Background: in a robot's gripper, this pin joins a clevis to the tongue of a lever or bracket that swings in it.

- Clevis: 32 mm wide over both legs, slot 16 mm, holes 16 mm.
- Tongue: 15 mm thick, with a 16 mm hole, in some places lined with a PTFE bush.
- Load: up to 13.8 kN across the pin, while the tongue swings by about 40° at each grip.
- It must go in from one side by hand and come out for service without a press. Neighbouring parts leave room for a retaining clip only from the side.
- Dust and coolant mist.
- 1,600 a year.

Bending decides the steel. With 15 mm of tongue between legs of 8 mm, the pin sees 13,800 x (15 + 16) / 8 = 53 Nm, or about 134 MPa. Shear adds little, at 35 MPa. 42CrMo4 bears this with ample reserve.

The shank is 15.94 mm, so it slides into the 16 mm holes by hand. A 22 mm head stops it on one side. On the other, a groove of 12 mm diameter takes a 12 mm E-clip, which is pushed on from the side. The groove begins 32.15 mm from the head, which leaves the clevis 0.15 mm of play and keeps the clip from being squeezed. A 1 mm bevel on the tip finds the holes.

The pin is turned complete from bar. Zinc plating keeps coolant from rusting it into the clevis.

The model, in build123d:

```python
"""Short pin."""

import math
from collections import namedtuple
from build123d import *

Ring = namedtuple("Ring", "bore d width")


def polar(radius, angle, at=(0, 0)):
    return at[0] + radius * math.cos(math.radians(angle)), at[1] + radius * math.sin(math.radians(angle))


PLAY = 0.06
PITCH = {3: 0.5, 4: 0.7, 5: 0.8, 6: 1, 8: 1.25, 10: 1.5, 12: 1.75, 14: 1.5, 16: 2, 20: 2.5, 24: 3, 27: 2}  # coarse, but for M14 and M27, which are fine
DRILL_POINT = 118
PIN_D = 16
FORK = 32
CUT = Mode.SUBTRACT


def spot(way, level, at=(0, 0)):
    u, v = at
    return Vector({"x": (level, u, v), "y": (u, level, v), "z": (u, v, level)}[way[-1]])


def toward(way):
    return spot(way, -1 if way[0] == "-" else 1)


def stand(way, level, at=(0, 0), angle=0):
    """The place of a piece whose z points that way, and whose x lies at that angle across it."""
    return Plane(spot(way, level, at), spot(way, 0, polar(1, angle)), toward(way)).location


def shape(points, corner=0):
    with BuildSketch(mode=Mode.PRIVATE) as sketch:
        area = sum(a[0] * b[1] - a[1] * b[0] for a, b in zip(points, (*points[1:], points[0])))
        Polygon(*(points if area > 0 else points[::-1]), align=None)
        if corner:
            fillet(sketch.vertices(), corner)
    return sketch.sketch


def turned(profile, axis="z", at=(0, 0), mode=Mode.ADD):
    """Revolves a profile of (radius, level) about an axis."""
    place = stand("+" + axis, 0, at)
    return revolve(place * (Plane.XZ * shape(profile)), Axis(place.position, toward("+" + axis)), mode=mode)


def closed(outside, inside=()):
    return (*outside, *(inside[::-1] or ((0, outside[-1][1]), (0, outside[0][1]))))


def pilot_drill(holes):
    """The diameter and full depth of the drill that opens a hole."""
    if holes.kind.startswith("tap"):
        return round(holes.d - PITCH[holes.d] + 0.01, 1), holes.depth + 3 * PITCH[holes.d] * (holes.kind == "tap")
    if holes.kind.startswith("ream"):
        return round(holes.d) - (0.5 if holes.d > 13 else 0.3), holes.depth
    return holes.d, holes.depth


def drill(*sets):
    """Drilled, counterbored, reamed and tapped holes; blind ones end in the drill's point."""
    for holes in sets:
        r, (core, deep) = holes.d / 2, pilot_drill(holes)
        mouth = [(holes.sink[0] / 2, 0), (holes.sink[0] / 2, -holes.sink[1]), (r, -holes.sink[1])] if holes.sink else [(r, 0)]
        point = core / 2 / math.tan(math.radians(DRILL_POINT / 2))
        floor = [(core / 2, -holes.depth), (core / 2, -deep), (0, -deep - point)] if deep > holes.depth else [(core / 2, -deep), (0, -deep - point)] if holes.kind == "ream" else [(0, -deep)]
        tool = turned(((0, 0), *mouth, (r, -holes.depth), *floor), mode=Mode.PRIVATE)
        add([holes.frame * stand(holes.way, holes.level, at) * tool for at in holes.points], mode=CUT)


def lathe_piece(profile, *holes):
    with BuildPart() as piece:
        turned(closed(*profile))
        drill(*holes)
    return piece.part


CLIP = Ring(12, 23, 1.3)  # DIN 6799


def pin_profile(grip):
    r, groove = (PIN_D - PLAY) / 2, -grip - 0.2 - CLIP.width
    return (((r - 1, groove - 4), (r, groove - 3), (r, groove), (CLIP.bore / 2, groove), (CLIP.bore / 2, -grip - 0.15), (r, -grip - 0.15), (r, 0), (11, 0), (11, 3), (10, 4)),)


SHORT_PIN = pin_profile(FORK)

result = lathe_piece(SHORT_PIN)
```
